- Keeps water out where a cable enters an outdoor solar plug, to IP68.
- Datum: the flat rear face of a plastic retainer, which closes the front of the seal's room. A clamping ring closes the rear, 7 mm behind.
- Housing bore: 10.0 mm at the front, 10.2 mm at the rear.
- Cable jacket: 5.7 mm, ±0.2 mm, smooth.
- The seal is threaded on the cable before the contact is crimped. It is pushed into the bore from the rear, after the contact.
- Nothing moves in use, but it must keep its pressure for 30 years at −40 to 85 °C.
- Two million are needed a year.

Lasting pressure matters most, so I choose silicone, which stays elastic in frost and takes little set in heat. The section must be squeezed enough to seal a thin cable, yet still go in over a thick one.

The crest is 10.55 mm outside and 5.15 mm inside, 2.7 mm thick. Bore and jacket leave about 2.2 mm, so it is squeezed 18 to 19%. Across the jacket's tolerance that becomes about 15 to 22%.

Only the middle 1.6 mm has the full section. Over 2 mm at each end it thins to 9.45 mm outside and 6.25 mm inside, so it slides over the jacket and into the bore without rolling an edge. Both ends are alike and it can't be fitted backwards.

Rubber doesn't compress, it spreads. At 5.6 mm long, the ring fills about 83% of its 7 mm room and has space to do so.

The model, in FreeCAD:

```python
"""Cable seal. Drawn free: its crest is squeezed a fifth between the jacket and the housing's bore, and both ends lead in.

The retainer's rear face, the datum, is at z = -17, and the clamping ring lies toward -z.
"""

import FreeCAD as App
import Part
from FreeCAD import Vector

CABLE_D = 5.7
SEAL_AT, SEAL_D, SEAL_L, SEAL_LEAD, SEAL_SQUEEZE = 17, 10, 5.6, 2, 0.55


def turned(profile):
    """A solid of revolution from (diameter, z) points."""
    points = [Vector(d / 2, 0, z) for d, z in profile]
    face = Part.Face(Part.makePolygon(points + points[:1]))
    return face.revolve(Vector(0, 0, 0), Vector(0, 0, 1), 360)


ends, crest = (-SEAL_AT, -SEAL_AT - SEAL_L), (-SEAL_AT - SEAL_LEAD, -SEAL_AT - SEAL_L + SEAL_LEAD)
outside = [(SEAL_D - SEAL_SQUEEZE, ends[0]), *[(SEAL_D + SEAL_SQUEEZE, z) for z in crest], (SEAL_D - SEAL_SQUEEZE, ends[1])]

result = turned(outside + [(SEAL_D + CABLE_D - d, z) for d, z in reversed(outside)])
Part.show(result)
```
